Job: join a slewing ring to the adapter plate that holds the work on a welding positioner. Datum is the turning axis and the ring's face.

- Ring side: 12 M16 screws on a 706 mm circle, from 15°. Two 10 mm dowels, level on the same circle, run on through into the adapter.
- The ring's fixed half has 12 M16 screws on a 606 mm circle. A key must reach them with this part in place and the adapter off.
- Adapter: 1,000 mm across, flat, 12 M16 on 860 mm, from 0°.
- On one of the two, a copper current ring sits on the back, with six M6 screws on 324 mm, entering 10 mm.
- A 7 mm gauge pin passes 250 mm above the axis.

It carries 14 kN, 15 kNm of bending and 4,000 Nm of torque. Two per machine, 40 a year.

The adapter needs flat backing right out to its rim, so this is a plain disc of 1,020 mm, 10 mm larger all round. It is S235, cut from 45 mm plate and milled on both faces to 39 mm. Rolled plate can bow by a few millimetres over this width, and 40 mm plate would leave only 1 mm to take that out. A casting would need a pattern and the same machining.

The ring's screws sit in counterbores 17 mm deep, so their 16 mm heads stay below the adapter's face and 22 mm of steel is clamped. The adapter's M16 threads are 29 mm deep and blind, so no dirt gets into them from behind. Torque loads each ring screw with 4,000/(12 × 0.353) = 940 N, which friction carries.

Two 28 mm holes on the 606 mm circle let a key through. Turning the plate brings them over each fixed screw in turn. Four 9 mm holes hold the disc down on the mill. The middle has a 120 mm hole.

CAD program (CadQuery, mm):

```python
"""Faceplate."""

import math
import cadquery as cq


def sin(angle):
    return math.sin(math.radians(angle))


def cos(angle):
    return math.cos(math.radians(angle))


def tan(angle):
    return math.tan(math.radians(angle))


def ring_of(d, count, start=0, centre=(0, 0)):
    """Points evenly spaced on a circle of diameter d."""
    return [(centre[0] + d / 2 * cos(start + 360 * k / count), centre[1] + d / 2 * sin(start + 360 * k / count)) for k in range(count)]


PITCH = {3: 0.5, 4: 0.7, 5: 0.8, 6: 1, 8: 1.25, 10: 1.5, 12: 1.75, 16: 2, 20: 2.5, 24: 3}
CLEAR = {3: 3.4, 4: 4.5, 5: 5.5, 6: 6.6, 8: 9, 10: 11, 12: 13.5, 16: 17.5, 20: 22, 24: 26}
CLAMP_HOLE = 9  # holds a plate or casting down on the mill
GAUGE_HOLE = 7
RING_COUNTERBORE = (26, 17)
STOCK_RING_CIRCLES = (606, 706)
STOCK_RING_INNER, STOCK_RING_OUTER = (ring_of(d, 12, 15) for d in STOCK_RING_CIRCLES)
RING_DOWEL, OUTER_DOWELS = 10, ring_of(STOCK_RING_CIRCLES[1], 2)  # they locate each ring on its stock, and faceplate and adapter on the ring
FACEPLATE_D = 1020
FACEPLATE_T = 39
ADAPTER_BOLTS, FACEPLATE_CLAMPS = ring_of(860, 12), ring_of(520, 4, 45)
KEY_HOLE, FACEPLATE_KEY_HOLES, WORK_GAUGE = 28, STOCK_RING_INNER[::6], (0, 250)
EARTH_RING_SCREWS = ring_of(324, 6)


def tapped_hole(thread, depth):
    """Blind thread; the tap drill goes on for two pitches and ends in its point."""
    core = thread - PITCH[thread]
    floor = depth + 2 * PITCH[thread]
    return (
        cq.Workplane("XZ")
        .polyline([
            (0, 0),
            (thread / 2, 0),
            (thread / 2, -depth),
            (core / 2, -depth),
            (core / 2, -floor),
            (0, -floor - core / 2 / tan(59)),
        ])
        .close()
        .revolve(360, (0, 0, 0), (0, 1, 0))
        .val()
    )


def make_faceplate():
    front = cq.Workplane("YZ", origin=(FACEPLATE_T, 0, 0))
    back = cq.Workplane(cq.Plane((0, 0, 0), (0, 1, 0), (-1, 0, 0)))
    adapter_thread = tapped_hole(16, 29)
    earth_thread = tapped_hole(6, 14)

    return (
        cq.Workplane("YZ")
        .circle(FACEPLATE_D / 2)
        .circle(60)
        .extrude(FACEPLATE_T)
        .copyWorkplane(front)
        .pushPoints(STOCK_RING_OUTER)
        .cboreHole(CLEAR[16], *RING_COUNTERBORE)
        .copyWorkplane(front)
        .pushPoints(ADAPTER_BOLTS)
        .cutEach(lambda loc: adapter_thread.moved(loc), True)
        .copyWorkplane(front)
        .pushPoints(OUTER_DOWELS)
        .hole(RING_DOWEL)
        .copyWorkplane(back)
        .pushPoints(EARTH_RING_SCREWS)
        .cutEach(lambda loc: earth_thread.moved(loc), True)
        .copyWorkplane(front)
        .pushPoints(FACEPLATE_CLAMPS)
        .hole(CLAMP_HOLE)
        .copyWorkplane(front)
        .pushPoints(FACEPLATE_KEY_HOLES)
        .hole(KEY_HOLE)
        .copyWorkplane(front)
        .pushPoints([WORK_GAUGE])
        .hole(GAUGE_HOLE)
    )


result = make_faceplate()
```
